Design the closed end of a hydraulic cylinder that swings the apron of a folding machine. The datum is the axis of the pin at the cylinder's base. A lug, 40 mm thick and 48 mm wide at its end, reaches from the pin to 38 mm and must be joined to this part. The oil chamber begins at 60 mm, where the piston's nose also comes to rest. The barrel has a 63 mm bore and is 76 mm outside, and its end may be cut where it suits. Oil acts at up to 140 bar, which is 43.6 kN on the full bore; the joint to the barrel carries all of it if the piston runs against the far end. Each machine has two such cylinders, so 120 parts a year are wanted.

Everything here is round and has to be oil-tight for good, so the cap is turned from a slice of S355 bar and welded to barrel and lug. S355 welds without special care.

It is 22 mm long in all: an 8 mm disc of the barrel's 76 mm diameter, and a 14 mm spigot of 62.9 mm. The spigot centres the barrel and backs the weld's root, so that no spatter gets into the bore.

Disc and barrel are each bevelled by 2.5 mm. The spigot has no seal, so the oil gets between the butting faces as far as the weld's root at 71 mm diameter, and there pushes with 14 × 3959 = 55.4 kN instead of the bore's 43.6 kN. The weld ring between 71 and 76 mm diameter has 577 mm², and 55.4 kN puts 96 MPa on it, under a third of S355's yield point. Taken as a plate that is only supported at its edge, the 22 mm thickness sees 1.24 × 14 × 35.5²/22² = 45 MPa from the oil.

The spigot's inner edge has a 1 mm chamfer to enter the barrel.

The part in FreeCAD (millimetres):

```python
"""Fold cylinder cap."""

import FreeCAD as App
import Part
from FreeCAD import Vector

CAP_SPIGOT = 14
WELD_BEVEL = 2.5
GLAND_PLAY = 0.1

# The cylinder's sizes; lengths along it count from its base pin.
bore = 63
tube = 76
neck = 38  # where the cap begins
floor = 60  # and ends


def turn(profile):
    """Revolves (radius, z) corners about z."""
    points = [Vector(x, 0, z) for x, z in profile]
    face = Part.Face(Part.makePolygon(points + points[:1]))
    return face.revolve(Vector(0, 0, 0), Vector(0, 0, 1), 360)


r, spigot, seam = tube / 2, (bore - GLAND_PLAY) / 2, floor - CAP_SPIGOT
result = turn([
    (0, neck),
    (r - 0.5, neck),
    (r, neck + 0.5),
    (r, seam - WELD_BEVEL),
    (r - WELD_BEVEL, seam),
    (spigot, seam),
    (spigot, floor - 1),
    (spigot - 1, floor),
    (0, floor),
])

Part.show(result)
```
